The vise of our cut-off saw pulls its 2 mm sheet table apart; design the stiffener welded beneath. Datum: table's underside, x to the rear from the base's middle, y from the vise line.

- Fence: four M10 weld nuts (DIN 929, 12.5 mm collar holes) at x 35, 70, 105, 140, y 0. The fence takes two neighbours, the rear pair for wide stock.
- Nut stand: M8 screws at x -203, y ±27.
- Jaw pin: 9.5 mm foot travelling x -177 to -7 in a 10 mm table slot; its 23 mm washer slides under your part and its stud ends 21 mm down.
- A 4 mm table hole at (-175, -28) stays open.
- The depth stop lands at (140, 77) with 700 N.

The vise pushes 3,000 N, 30 mm above the datum. Keep within x ±215. The wheel slot's edge is at y -53. Recesses start at y 52 (x -199 to -17) and y 90 (x 63 to 167). 60,000 a year.

The vise load sits above the table, so this part must resist bending more than pull. A channel does that with little steel: 4 mm S235, 96 mm wide, with legs 25 mm deep. At the section cut by the jaw slot, 3,000 N x 36 mm gives 108 Nm and about 80 MPa at the legs' lower edges. The legs also reach below the end of the sliding stud.

The web stays 48 mm each side of the vise line, clear of the wheel slot and the front recess. Behind x = 112 it widens to 90 mm on the far side, so that the depth stop lands over steel. A 10 mm relief at the step lets the two far legs bend separately. It is also the weakest section: with the fence on the rear two nuts the vise load crosses it, and only the near leg and a web with a nut hole are left there. 3,000 N x 35 mm gives 105 Nm and 150 to 170 MPa at that leg's lower edge, depending on how well the table keeps it from bending sideways. S235 yields at 235 MPa, so it holds.

The jaw slot is 11 mm wide, 1 mm more than the table's, so the table guides the foot. The fence holes are 12.5 mm for the weld nuts' collars. At 60,000 a year a progressive die makes it, with 4 mm inside bends. It is painted with the base, nuts masked.

The model, in CadQuery:

```python
"""Rib. The channel under the table that carries the vise's thrust, wider at the back for the depth stop."""

import cadquery as cq

JAW_SLOT_W = 10
TABLE_HOLES = [(152, 37, 6), (-175, -66, 4)]  # x, y, diameter
WRENCH_AT, WRENCH_HOLE = (195, 100), 22.6
RIB_L, RIB_W, RIB_H, RIB_STEP, RIB_WIDE = 424, 96, 25, 112, 90
WELD_NUTS = {6: (10, 5, 8, 0.75), 10: (17, 8, 12.5, 1.15)}  # DIN 929: flats, height, hole for the collar, its height
VISE_Y = -38
VISE_TRAVEL = 170
PLATE_T = 4
PLATE_R = 4
FENCE_X = 15
FENCE_PIVOT = 20
FENCE_PITCH = 35
JAW_REACH = 22
STAND_X = -206
STAND_SCREWS = [(3, -27), (3, 27)]
CHAIN_AT = (-210, 20)
FENCE_BOLTS = [(FENCE_X + FENCE_PIVOT + k * FENCE_PITCH, VISE_Y) for k in range(4)]
JAW_PIN_X = FENCE_X - JAW_REACH


def channel(x0, x1, y0, y1, depth, t, r):
    """A bent channel along x: the web's outside lies on z = 0, the legs point to -z."""
    length, width = x1 - x0, y1 - y0
    outside = (
        cq.Workplane("XY")
        .box(length, width, depth, centered=False)
        .edges("|X and >Z")
        .fillet(r + t)
        .translate((x0, y0, -depth))
    )
    inside = (
        cq.Workplane("XY")
        .box(length, width - 2 * t, depth - t, centered=False)
        .edges("|X and >Z")
        .fillet(r)
        .translate((x0, y0 + t, -depth))
    )
    return outside.cut(inside)


def base_holes():
    """Round holes of the table: x, y, diameter; y runs from the base's middle here, not from the vise line."""
    return [*[(x, y, 11) for x, y in FENCE_BOLTS], *[(STAND_X + x, VISE_Y + y, 9) for x, y in STAND_SCREWS], *TABLE_HOLES, (*CHAIN_AT, 6.6), (*WRENCH_AT, WRENCH_HOLE)]


end, half, bend = RIB_L / 2, RIB_W / 2, PLATE_T + PLATE_R
rib = channel(-end, RIB_STEP, -half, half, RIB_H, PLATE_T, PLATE_R).union(
    channel(RIB_STEP, end, -half, RIB_WIDE, RIB_H, PLATE_T, PLATE_R)
)

relief_y = half - bend - 3
relief = (
    cq.Workplane("XY")
    .box(10, 2 * RIB_WIDE - relief_y, RIB_H, centered=False)
    .edges("|Z and <Y")
    .fillet(3)
    .translate((RIB_STEP - 8, relief_y, -RIB_H))
)
rib = rib.cut(relief)

for x, y, d in base_holes():
    if abs(y - VISE_Y) < half:
        diameter = WELD_NUTS[10][2] if (x, y) in FENCE_BOLTS else max(d, PLATE_T + 1)
        rib = rib.cut(cq.Workplane("XY").center(x, y - VISE_Y).circle(diameter / 2).extrude(-PLATE_T))

x0, x1 = JAW_PIN_X - VISE_TRAVEL - 6, JAW_PIN_X + 6
rib = rib.cut(
    cq.Workplane("XY")
    .center((x0 + x1) / 2, 0)
    .slot2D(x1 - x0 + 1, JAW_SLOT_W + 1)
    .extrude(-PLATE_T)
)

result = rib
```
